- Links a 20 mm piston to a floating coupling; 20 mm stroke, up to 500 mm/s.
- Datum: the coupling's rear face, distances backwards.
- Coupling: a 16 mm collar, clamped on the rod's end by an M6 stud that reaches 9.5 in. It is tightened to 4 N m, and the rod must be held meanwhile.
- Bearing bore 10.0 mm. With the rod fully in, the lip seal begins at 7.9.
- Piston: seat at 52.75, in a 10 mm pilot; M6 thread behind it; its rear face at 64.75, with a 90 degree countersink 8 wide. The joint must never come loose.
- A bumper washer with a 9.5 mm bore sits in front of the piston.
- Thrust 220 N out, 165 N back; at the outer stop the moving load pulls with up to an estimated 0.7 kN.
- 6,000 a year.

The seal runs on this surface, so the rod is 304 stainless, turned and then ground to 9.96 mm. That leaves 0.04 mm in the bearing and grips the 9.5 mm bumper.

To hold the rod against 4 N m, it has two flats, 8 mm across and 5 mm long. They end 2.9 mm ahead of the seal when the rod is fully in. The first 6 mm are turned down to 9.5 mm, so the edges of the flats pass the seal's lip during assembly. At the flats, 1 mm of wall remains round the M6 thread, which is 11.5 mm deep.

At the rear, a square shoulder meets the piston's seat, and an M6 stud with a 2 mm relief goes through it. The tip is formed into the countersink after fitting, as an 8 mm head 0.4 mm proud, so the piston can't unscrew.

CAD program (FreeCAD, mm):

```python
"""Piston rod."""

import math
import FreeCAD as App
import Part
from FreeCAD import Vector

STROKE = 20  # +1/0
OVERSTROKE = 0.3  # at the outer end, so that no unit falls short of the stroke at the lowest pressure
ROD = 10
SIDES = (-1, 1)
PITCH = {3: 0.5, 4: 0.7, 5: 0.8, 6: 1}
TAP_DRILL = {3: 2.5, 4: 3.3, 5: 4.2, 6: 5.1}
PAST_THREAD = 2  # pitches of drilled hole under a blind thread
POINT = 140  # drill point
LEAD_IN = 0.3
COVER_SEAT = 24
LEAD_ANGLE = 30
LEAD_SLOPE = math.tan(math.radians(LEAD_ANGLE))
CLIP_FRONT = 2.5
END_GAP = 2.5  # between plate and body when the table is in
TABLE_X = -END_GAP - STROKE
ROD_D = ROD - 0.04
COLLAR_T = 3
AXIAL_FLOAT = 0.1
ROD_END = TABLE_X + AXIAL_FLOAT / 2 + COLLAR_T
HUB_D, HUB_L, HUB_FLATS, FLATS_L = 9.5, 6, 8, 5  # the rod's end: turned down to pass the seal's lip, with flats for an 8 mm spanner
STUD_ROOT, STUD_RELIEF = 4.6, 2  # relief of the M6 studs
ROD_THREAD = 11.5
RIVET_D, RIVET_SINK, RIVET_H = 8, 1, 0.4  # the rod's end, orbit-formed into the piston's countersink
CLIP_T = 1
CLOSURE_PLAY = 0.2  # lets the circlips in; the air holds covers and caps against them
SUPPORT_X = CLIP_FRONT + CLIP_T
SUPPORT_T = 1.5
COVER_X = SUPPORT_X + SUPPORT_T
COVER_L = COVER_SEAT - CLOSURE_PLAY - COVER_X
COVER_NOSE = 5.2
CUSHION_X = COVER_X + COVER_L + COVER_NOSE + OVERSTROKE
CUSHION_T = 2
PISTON_X = CUSHION_X + CUSHION_T
PISTON_L = 14
PISTON_PILOT = 2
ROD_L = PISTON_X + PISTON_PILOT - ROD_END
REAR_STUD = PISTON_L - PISTON_PILOT - RIVET_SINK


def turned(*outline):
    """A solid of revolution about z, from its (radius, z) corners."""
    points = [Vector(r, 0, z) for r, z in outline]
    face = Part.Face(Part.makePolygon(points + points[:1]))
    return face.revolve(Vector(0, 0, 0), Vector(0, 0, 1), 360)


def drilled_depth(size, depth):
    return depth + PAST_THREAD * PITCH[size]


def blind_thread(size, depth):
    """The room of a threaded hole up from z = 0, with a chamfered mouth."""
    r, drill = size / 2, TAP_DRILL[size] / 2
    bottom = drilled_depth(size, depth)
    tip = drill / math.tan(math.radians(POINT / 2))
    return turned((0, 0), (r + LEAD_IN, 0), (r, LEAD_IN), (r, depth),
                  (drill, depth), (drill, bottom), (0, bottom + tip))


def rod_ending_in(*end):
    """The rod up to the end of its rear thread, and on through these corners. Origin: its front face."""
    r, hub, c = ROD_D / 2, HUB_D / 2, LEAD_IN
    root = STUD_ROOT / 2
    rod = turned((0, 0), (hub - c, 0), (hub, c), (hub, HUB_L), (r, HUB_L + (r - hub) / LEAD_SLOPE), (r, ROD_L - c), (r - c, ROD_L),
                 (root, ROD_L), (root, ROD_L + STUD_RELIEF), (3, ROD_L + STUD_RELIEF), (3, ROD_L + REAR_STUD), *end)
    rod = rod.cut(blind_thread(6, ROD_THREAD))
    for side in SIDES:
        x = side * (HUB_FLATS + ROD) / 2
        rod = rod.cut(Part.makeBox(ROD, ROD, FLATS_L, Vector(x - ROD / 2, -ROD / 2, 0)))
    return rod.removeSplitter()


crown = ROD_L + REAR_STUD + RIVET_SINK

result = rod_ending_in((RIVET_D / 2, crown), (RIVET_D / 2, crown + RIVET_H), (0, crown + RIVET_H))
Part.show(result)
```
